This part closes the undriven end of a sweeping rotor in a small floor robot. It holds four paddles in place and keeps scraps from leaving sideways.

- Datum: the rotor's axis, 32 mm above the ground.
- Shaft: 3 mm, fixed in this part.
- Paddles: four, 90° apart, 3 mm thick, reaching 18 mm from the axis. Each has a tab 9 mm wide and 3 mm long, centred 10.5 mm out.
- A curved ramp behind the rotor has a 32.5 mm radius about the axis.
- The part must stay at least 2 mm from ground and ramp.
- On its outer side a bush ends 7.7 mm from the paddles' ends.
- Load: 0.21 N m at most through the whole rotor, when it jams at 320 rpm.
- 300 a year; dry paper dust.

The paddles' tabs are 3 mm long, so a 3 mm plywood disc takes them over its full thickness and stays 4.7 mm from the bush. Laser cutting makes the outline, hole and slots in one pass.

The diameter is 56 mm. The rim then stands 10 mm beyond the paddles' tips as an end wall for the scraps, 4 mm above the ground and 4.5 mm from the ramp.

Four slots of 9.2 x 3.2 mm, centred 10.5 mm from the axis, give the tabs 0.2 mm of play for glue. They space the paddles at 90° without a jig. The shaft's hole is 3.1 mm, close enough to centre the rotor and open enough for glue.

Four slits, 0.4 mm wide, run from 19 mm radius out to the rim.

The model, in CadQuery:

```python
"""Idle disc. With keyed = True the same code makes the disc at the driven end, which a coupling with two flats turns."""

import cadquery as cq

PLY = 3
PLAY = 0.2  # of a tab in its slot
SNUG = 0.1  # of a round part in a hole, for glue
DISC_D, SLIT_W, SLIT_FROM = 56, 0.4, 19
PADDLES = 4
PADDLE_ROOT = 3
PADDLE_TIP = 18
PADDLE_TAB = 9
PADDLE_MID = (PADDLE_ROOT + PADDLE_TIP) / 2
SHAFT_D = 3
DRIVE_BUSH = (6, 8, 4, 12, 1)
COUPLING_D = DRIVE_BUSH[0]
COUPLING_FLATS = 5  # across the coupling's two flats; only for the keyed disc
KEY_ANGLE = -30  # the way the flats face, in degrees from +y; only for the keyed disc
keyed = False

end = (
    cq.Workplane("XY")
    .circle(DISC_D / 2)
    .circle(((COUPLING_D if keyed else SHAFT_D) + SNUG) / 2)
    .extrude(PLY)
)
if keyed:  # lands for the coupling's two flats
    end = (
        end.polarArray((COUPLING_FLATS + SNUG) / 2, 90 + KEY_ANGLE, 360, 2)
        .rect(COUPLING_D - COUPLING_FLATS, COUPLING_D, centered=(False, True))
        .extrude(PLY)
    )
end = (
    end.polarArray(PADDLE_MID, 0, 360, PADDLES)
    .rect(PADDLE_TAB + PLAY, PLY + PLAY)
    .cutBlind(PLY)
    .polarArray(SLIT_FROM, 0, 360, PADDLES)
    .rect(DISC_D / 2, SLIT_W, centered=(False, True))
    .cutBlind(PLY)
)

result = end
```
